This gear turns the steering pivot of a robot's wheel. Heights are from the top face of the pivot's upper bearing.

- Pivot: 22 mm seat with a key 4 wide and 12 long (8 mm of it straight), from 2 to 14 high, standing 1.5 proud.
- The bearing's inner ring is 32 mm outside. A lock nut, seated at 17, clamps the gear down on that ring and so preloads the bearings.
- Frame plate round the pivot: hole 42, top at 5.
- A bridge spans the gear, underside at 25, with room of radius 35.5 about the axis.
- Driving pinion: module 1, 22 teeth, 20°, axis 44 mm away, teeth from 6 to 18 high.
- Ratio 3:1; 14 N·m peak at the pivot, in both directions.
- Dry, greased, indoors. Yearly need: 240.

Ratio and centre distance settle the teeth: 66 of module 1, 68 mm over the tips, inside the bridge's room. I hob them in C45, 10 mm wide. The peak gives 14 / 0.033 = 424 N at the pitch line, and 424 / (10 × 1 × 0.42) = 101 MPa in the tooth root, so the roots need no hardening. The flanks are nearer their limit: 451 N square to them, on radii of 3.8 and 11.3 mm, presses them to about 760 MPa. Untreated C45 lasts at some 550 MPa, and stands 1.6 times that, 880 MPa, for about 100,000 loadings. So they can stay soft while the peak comes only now and then; as a daily load it would pit them.

The gear is also a spacer in the clamped stack. A 30 mm hub reaches down through the frame's hole and presses on the inner ring alone. It is 7 mm high, which lifts the rim 2 mm clear of the plate. Bore, rim and top face are turned in one chucking, so that the nut's seat runs true.

The keyway is broached right through, 4 wide and 1.8 deep. The key's straight 8 mm carries 14 / 0.011 = 1,270 N, or 106 MPa on its side. The teeth are thinned by 0.08 mm for backlash.

The part in CadQuery (millimetres):

```python
"""Steering gear. Heights here are from the floor: the upper bearing's top face, from which the brief counts, is at 290."""

import math
import cadquery as cq

LEAD_IN = 0.5
KEY_W = 4
KEY_IN_HUB = 1.8
FRAME_Z = 290
GEAR_SEAT_D = 22
MODULE = 1
GEAR_TEETH = 66
BACKLASH = 0.08
GEAR_Z, GEAR_W, GEAR_HUB_D = 297, 10, 30
NUT_Z = GEAR_Z + GEAR_W
GEAR_R = MODULE * (GEAR_TEETH / 2 + 1)


def teeth(count, radius, backlash, plane):
    """Involute teeth of 20 degrees on that pitch radius, the first on +x."""
    pressure = math.radians(20)
    base, root, tip = radius * math.cos(pressure), radius - 1.25 * MODULE, radius + MODULE

    def involute(r):
        return math.tan(math.acos(min(base / r, 1))) - math.acos(min(base / r, 1))

    def spot(r, k, side):
        half = math.pi / 2 / count - backlash / 2 / radius + involute(radius) - involute(r)
        angle = 2 * math.pi * k / count + side * half
        return r * math.cos(angle), r * math.sin(angle)

    sketch = plane.moveTo(*spot(root, 0, -1))
    for k in range(count):
        sketch = (
            sketch.threePointArc(spot(radius, k, -1), spot(tip, k, -1))
            .lineTo(*spot(tip, k, 1))
            .threePointArc(spot(radius, k, 1), spot(root, k, 1))
            .lineTo(*spot(root, k + 1, -1))
        )
    return sketch.close()


hub = (
    cq.Workplane("XY", origin=(0, 0, FRAME_Z))
    .circle(GEAR_HUB_D / 2)
    .extrude(GEAR_Z - FRAME_Z)
    .faces("<Z")
    .edges()
    .chamfer(0.3)
)
gear = teeth(GEAR_TEETH, GEAR_R - MODULE, BACKLASH, cq.Workplane("XY", origin=(0, 0, GEAR_Z))).extrude(GEAR_W).union(hub)

bore = cq.Workplane("XY", origin=(0, 0, FRAME_Z)).circle(GEAR_SEAT_D / 2).extrude(NUT_Z - FRAME_Z)
around_bore = cq.selectors.BoxSelector(
    (-GEAR_SEAT_D / 2 - 1, -GEAR_SEAT_D / 2 - 1, FRAME_Z - 1),
    (GEAR_SEAT_D / 2 + 1, GEAR_SEAT_D / 2 + 1, NUT_Z + 1),
    boundingbox=True,
)
gear = gear.cut(bore).faces("<Z or >Z").edges(around_bore).chamfer(LEAD_IN)

keyway = cq.Workplane("XY", origin=(0, 0, FRAME_Z)).box(
    GEAR_SEAT_D / 2 + KEY_IN_HUB, KEY_W, NUT_Z - FRAME_Z, centered=(False, True, False)
)
result = gear.cut(keyway)
```
